- One of three legs of a robot's camera tower. Datum: centre axis and deck top, y rearward, mm.
- Foot: a level block, its top at height 24, with an upright M6 screw at y 194.3.
- Head: a level plate, its underside at height 354, with an upright countersunk M6 screw at y 47.9.
- Two shelves end in flanges 20 wide that lie on the strut's inner face, tilted 25° from upright. Each has an M4 nut, at heights 62.9 and 217.9.
- A switch box with a slot 21 wide sits on the outer face, with two M4 screws 238 and 251 up the strut from its foot.
- Load: 100 N sideways at the tower's top, at most 200 N along the strut.
- Five a year.

Square aluminium bar gives flat faces for shelves and switch box and needs only sawing, drilling and tapping. The load hardly matters: 200 N along a bar 364 mm long is far from buckling it. The threads decide the section.

The ends are sawn level, so the screws stand upright in a bar that leans 25 degrees. An M6 thread 16 mm deep drifts 6.8 mm across the bar. If it started at the middle of the end face, its pilot hole would break out of the side. I let it cross the bar's middle half way down instead, and it then keeps at least 3 mm of metal on both sides in a 20 mm bar.

The shelf screws pass right through from the outer face into the flanges' nuts. Their heads are countersunk, which leaves that face smooth. The switch box gets two M4 threads 9 mm deep. The 20 mm bar matches the flanges and leaves 0.5 mm either side in the box's slot.

The model, in build123d:

```python
"""Rear strut, drawn from the middle of its foot's end face: Z runs up along the bar, Y toward its outer face.
Places on the robot count from the centre axis and the floor, which lies 208 under the deck top."""

from math import cos, radians, sin, tan
from build123d import *

HANDS = (1, -1)
PITCH = {3: 0.5, 4: 0.7, 5: 0.8, 6: 1.0}  # ISO metric coarse
CLEAR = {3: 3.4, 4: 4.5, 5: 5.5, 6: 6.6}  # ISO 273 medium
SINK = 2.24  # an ISO 10642 head, in diameters
DECK_TOP = 208
HEAD_Z = 562
STRUT = 20
STRUT_THREAD = 16
LEAN, FRONT_Y, STRUT_X, SPLAY = 15, -140, 182, 22.5  # the front face, from the deck
SIDE_TURN, SIDE_AT, SIDE_Z = 125, 110, 250  # the side faces: their bearing from the front, and their distance from the mast at a height
REAR_Y = 198
REAR_LEAN = 25
FOOT_H = 24
SHELF_T = 2
SHELF_R = 2
SHELF_HOLE = 13
TRAY = dict(top=285, front=170, side=(-160, 90), port=(0, 92, 34))
SHELF = dict(top=440, front=99, side=(-85, 42), port=(0, 30, 30))
BOX_SCREWS = (238, 251)
FLIP = Rot(180, 0, 0)
UP = (Align.CENTER, Align.CENTER, Align.MIN)
DOWN = (Align.CENTER, Align.CENTER, Align.MAX)


def sind(a):
    return sin(radians(a))


def cosd(a):
    return cos(radians(a))


def tand(a):
    return tan(radians(a))


def frame(origin, x, z):
    return Location(Plane(origin=origin, x_dir=x, z_dir=z))


def after_bend(edge, t, r, angle):
    """Where a sheet goes on after a bend that starts at edge (X onward, the sheet from Z = 0 to t; positive folds up)."""
    centre = t + r if angle > 0 else -r
    return edge * Pos(0, 0, centre) * Rot(0, -angle, 0) * Pos(0, 0, -centre)


FRONT = frame((0, FRONT_Y, DECK_TOP), (1, 0, 0), (0, -cosd(LEAN), sind(LEAN)))
REAR_STRUT = Pos(0, REAR_Y, DECK_TOP + FOOT_H) * Rot(REAR_LEAN, 0, 0)
FRONT_STRUTS = {h: FRONT * Pos(h * STRUT_X, 0, -STRUT / 2) * Rot(0, 0, h * SPLAY) * Rot(-90, 0, 0) for h in HANDS}


def strut_end(strut, z, inward):
    """The upright screw at a strut's end: it crosses the strut's middle half way down its thread."""
    axis = Plane(strut).z_dir
    spot = strut.position + axis * ((z + inward * STRUT_THREAD / 2 - strut.position.Z) / axis.Z)
    return Pos(spot.X, spot.Y, z) * (FLIP if inward > 0 else Location())


STRUTS = [(FRONT_STRUTS[1], DECK_TOP), (FRONT_STRUTS[-1], DECK_TOP), (REAR_STRUT, DECK_TOP + FOOT_H)]
STRUT_FEET, STRUT_TOPS = [strut_end(s, z, 1) for s, z in STRUTS], [strut_end(s, HEAD_Z, -1) for s, _ in STRUTS]


def shelf_flanges(shelf):
    """Front, left, right and rear flange of a shelf: where its bend starts, its width, its angle and its holes."""
    top, (start, end), out = shelf["top"], shelf["side"], []
    front = -FRONT_Y - (top - DECK_TOP) * tand(LEAN) - STRUT / cosd(LEAN)
    beside = SIDE_AT - (top - SIDE_Z) * tand(LEAN)
    rear = REAR_Y - (top - DECK_TOP - FOOT_H) * tand(REAR_LEAN) - STRUT / 2 / cosd(REAR_LEAN)
    for bearing, far, middle, width, lean in ((0, front, 0, 2 * shelf["front"], LEAN), *((h * SIDE_TURN, beside, h * (start + end) / 2, end - start, LEAN) for h in HANDS), (180, rear, 0, STRUT, REAR_LEAN)):
        edge = Rot(0, 0, bearing - 90) * Pos(far - (SHELF_R + SHELF_T) * tand(45 - lean / 2), middle, top - SHELF_T)
        hole = after_bend(edge, SHELF_T, SHELF_R, lean - 90) * Pos(SHELF_HOLE, 0, SHELF_T)
        spread = STRUT_X - (FRONT.inverse() * hole).position.Y * tand(SPLAY) if bearing == 0 else width / 2 - 15
        out.append((edge, width, lean - 90, [hole] if bearing == 180 else [hole * Pos(0, h * spread, 0) for h in HANDS]))
    return out


def shelf_holes(*flanges):
    return [hole for shelf in (TRAY, SHELF) for k in flanges for hole in shelf_flanges(shelf)[k][3]]


SHELF_SCREWS = [hole * Pos(0, 0, STRUT) for hole in shelf_holes(0, 3)]
BOX_SEATS = [REAR_STRUT * Pos(0, STRUT / 2, z) * Rot(-90, 0, 0) for z in BOX_SCREWS]


def drill(places, d, depth):
    """Holes that go down -Z from each place."""
    with Locations(*places):
        Cylinder(d / 2, depth, align=DOWN, mode=Mode.SUBTRACT)


def tap(places, d, depth):
    """Blind threads, drilled three pitches deeper."""
    drill(places, d, depth)
    drill(places, d - PITCH[d], depth + 3 * PITCH[d])


def sink(places, d, depth):
    """Countersunk clearance holes."""
    drill(places, CLEAR[d], depth)
    with Locations(*places):
        Cone(d / 2, SINK * d / 2, (SINK - 1) * d / 2, align=DOWN, mode=Mode.SUBTRACT)


def inside(place, places):
    """Places of the robot, as the piece that stands at place sees them."""
    return [place.inverse() * p for p in places]


k = 2
threads = BOX_SEATS

place, bottom = STRUTS[k]
with BuildPart() as part:
    with Locations((0, 0, -STRUT)):
        Box(STRUT, STRUT, 450, align=UP)
    for z, keep in ((bottom, Keep.TOP), (HEAD_Z, Keep.BOTTOM)):
        split(bisect_by=Plane(place.inverse() * Pos(0, 0, z)), keep=keep)
    tap(inside(place, [STRUT_FEET[k], STRUT_TOPS[k]]), 6, STRUT_THREAD)
    sink(inside(place, SHELF_SCREWS[k::3]), 4, STRUT)
    tap(inside(place, threads), 4, 9)

result = part.part
```
